Design the thumb lever of a carboy's tap, 20,000 a year. It hangs on a 4 mm pin through a round 10 mm stem, and works by pushing against the flat top of the tap's cover. That top is 7 mm below the pin when shut, 22.5 mm across, with a 10.25 mm hole.

Pressing 30° toward the carboy must raise the stem about 3 mm and spring back on release. Pulling 90° away must leave it raised by about 1 mm, held by the spring. Shut, the lever must not carry any spring force. The spring pulls the stem down with 7.5 N, rising to 13 N.

The stem's eye is 8.4 mm wide, with flats down to 6 mm below the pin to stop the lever at both angles. The pin has 6.2 mm heads, 1.2 thick, and is 17 mm long overall. The carboy's wall is 65 mm behind the pin.

A thumb should need no more than 20 N. It is used at 0 to 60 °C, and cleaned with ethanol and dilute bleach, never autoclaved.

Both motions come from one foot with two cams. Its sole is 6.5 mm below the pin, 0.5 mm clear of the cover when shut.

The heel has a 4 mm radius. At 30° it reaches 10.2 mm below the pin, a lift of 3.2 mm less play, and touches 5.7 mm off centre, so the spring turns it back. The toe peaks at 10.1 mm at 53° forward, then drops onto a flat at 8.3 mm, where it stays with 1.3 mm lift less play.

The fork's rear wall and roof meet the stem's flats as stops. Its cheeks, 10.4 mm apart, are counterbored to sink the pin's heads.

A dished pad 25 mm wide sits about 37 mm from the pin. The blade is 5 × 17 mm: 20 N in the worst direction, 31 mm from its root, gives 620 / 71 = 9 MPa, low for PP. It is injection moulded, parted through the middle, with slides for fork and dish.

The part in CadQuery (millimetres):

```python
"""Lever."""

from math import cos, radians, sin, sqrt, tan
import cadquery as cq

STEM_D = 10
EYE_R = 4.2
EYE_FLAT = 6
PIN_HEAD_D = 6.2
PIN_D, PIN_HEAD_T, PIN_PLAY = 4, 1.2, 0.1
TOE, HEEL, SOLE, FOOT_TOP, TOE_R, HEEL_R = 8.3, 12, 6.5, 7.8, 1.2, 4
LEVER_W, FORK_GAP, BLADE_X, BLADE_H, BLADE_R = 17, 10.4, -3.5, 21, 13
BLADE_T = 5
FORK_BACK = 8.5  # the back of the fork's rear wall
PAD_X, PAD_D, PAD_T, PAD_TILT, DISH_R, DISH_DEEP = 17.5, 25, 3.5, 4, 36, 1
HELD = 30
DRAFT = 1


def fork_room():
    """The room between the lever's cheeks. Its roof lies on one flat of the stem's eye when locked, its rear wall on the other when held."""
    roof, clear = EYE_R + 0.02, STEM_D / 2 + 0.2
    held = radians(HELD)
    low, high = ((roof * cos(held) + down * sin(held), roof * sin(held) - down * cos(held)) for down in (EYE_FLAT, 2))
    room = (
        cq.Workplane("XZ")
        .polyline([(-TOE - 1, -SOLE - 1), (HEEL + 1, -SOLE - 1), (HEEL + 1, clear), (FORK_BACK + 0.15, clear), (FORK_BACK, low[1]), low, high,
                   (high[0] - 0.1, roof), (-EYE_FLAT, roof), (-EYE_FLAT - 1, clear), (-TOE - 1, clear)])
        .close()
        .extrude(LEVER_W, both=True)
    )
    top = FORK_GAP / 2
    bottom = top + (clear + SOLE + 1) * tan(radians(DRAFT / 1.5))
    gap = (
        cq.Workplane("YZ")
        .polyline([(-bottom, -SOLE - 1), (bottom, -SOLE - 1), (top, clear), (-top, clear)])
        .close()
        .extrude(2 * HEEL, both=True)
    )
    return room.intersect(gap)


def pad_plane():
    """The top of the thumb pad, at its middle."""
    tilt = radians(PAD_TILT)
    z = BLADE_H + (BLADE_R - (PAD_X - BLADE_X - BLADE_R) * sin(tilt)) / cos(tilt)
    return cq.Plane(origin=(PAD_X, 0, z), xDir=(cos(tilt), 0, -sin(tilt)), normal=(sin(tilt), 0, cos(tilt)))


# The blade bends over into the thumb pad; the foot's toe and heel are the cams
tilt = radians(PAD_TILT)
higher = (BLADE_T - PAD_T) / cos(tilt)
bends, ends = [], []
for radius, height in ((BLADE_R, BLADE_H), (BLADE_R - BLADE_T, BLADE_H + higher)):
    x, z = BLADE_X + BLADE_R + radius * sin(tilt), height + radius * cos(tilt)
    bends.append((x, z))
    ends.append((x + PAD_D * cos(tilt), z - PAD_D * sin(tilt)))

side = (
    cq.Workplane("XZ")
    .moveTo(-TOE + TOE_R, -SOLE)
    .lineTo(HEEL - HEEL_R, -SOLE)
    .tangentArcPoint((HEEL_R, HEEL_R))
    .lineTo(HEEL, FOOT_TOP - 1.5)
    .tangentArcPoint((-1.5, 1.5))
    .lineTo(BLADE_X + BLADE_T + 1.8, FOOT_TOP)
    .tangentArcPoint((-1.8, 1.8))
    .lineTo(BLADE_X + BLADE_T, BLADE_H + higher)
    .tangentArcPoint(bends[1], relative=False)
    .lineTo(*ends[1])
    .lineTo(*ends[0])
    .lineTo(*bends[0])
    .tangentArcPoint((BLADE_X, BLADE_H), relative=False)
    .lineTo(BLADE_X, FOOT_TOP + 1.8)
    .tangentArcPoint((-1.8, -1.8))
    .lineTo(-TOE + 1.2, FOOT_TOP)
    .tangentArcPoint((-1.2, -1.2))
    .lineTo(-TOE, -SOLE + TOE_R)
    .tangentArcPoint((TOE_R, -TOE_R))
    .close()
    .val()
)

# Each half narrows by the draft, away from the middle
half_w = PAD_D / 2 + 1
narrow = side.offset2D(-half_w * tan(radians(DRAFT / 1.5)), "intersection")[0].moved(cq.Location((0, -half_w, 0)))
lever = cq.Workplane(obj=cq.Solid.makeLoft([side, narrow])).mirror("XZ", union=True)

neck_x = PAD_X - sqrt((PAD_D / 2) ** 2 - (LEVER_W / 2) ** 2)
outline = (
    cq.Workplane("XY", origin=(0, 0, 2 * FOOT_TOP))
    .moveTo(-2 * TOE, -LEVER_W / 2)
    .lineTo(neck_x, -LEVER_W / 2)
    .threePointArc((PAD_X + PAD_D / 2, 0), (neck_x, LEVER_W / 2))
    .lineTo(-2 * TOE, LEVER_W / 2)
    .close()
    .extrude(BLADE_H + BLADE_R)
    .edges("|Z")
    .edges(">X")
    .fillet(3)
    .union(cq.Workplane("XY").box(4 * HEEL, LEVER_W, 4 * FOOT_TOP))
)


def on_rim(edge):
    """Whether the edge runs along the rim of the outline, not across the pad's thickness."""
    middle = edge.Center()
    return abs(middle.y) > LEVER_W / 2 - 0.1 and not (edge.geomType() == "LINE" and middle.z > BLADE_H)


lever = lever.intersect(outline).edges().filter(on_rim).fillet(0.7)

dish = cq.Workplane(pad_plane()).workplane(offset=DISH_R - DISH_DEEP).sphere(DISH_R, direct=(1, 0, 0))
lever = lever.cut(dish).cut(fork_room())

pin = cq.Workplane("XZ").circle((PIN_D + PIN_PLAY) / 2).extrude(LEVER_W / 2, both=True)
pin_head = cq.Workplane("XZ").workplane(offset=LEVER_W / 2 - PIN_HEAD_T).circle(PIN_HEAD_D / 2 + 0.1).extrude(PIN_HEAD_T)
lever = lever.cut(pin).cut(pin_head).cut(pin_head.mirror("XZ"))

result = lever
```
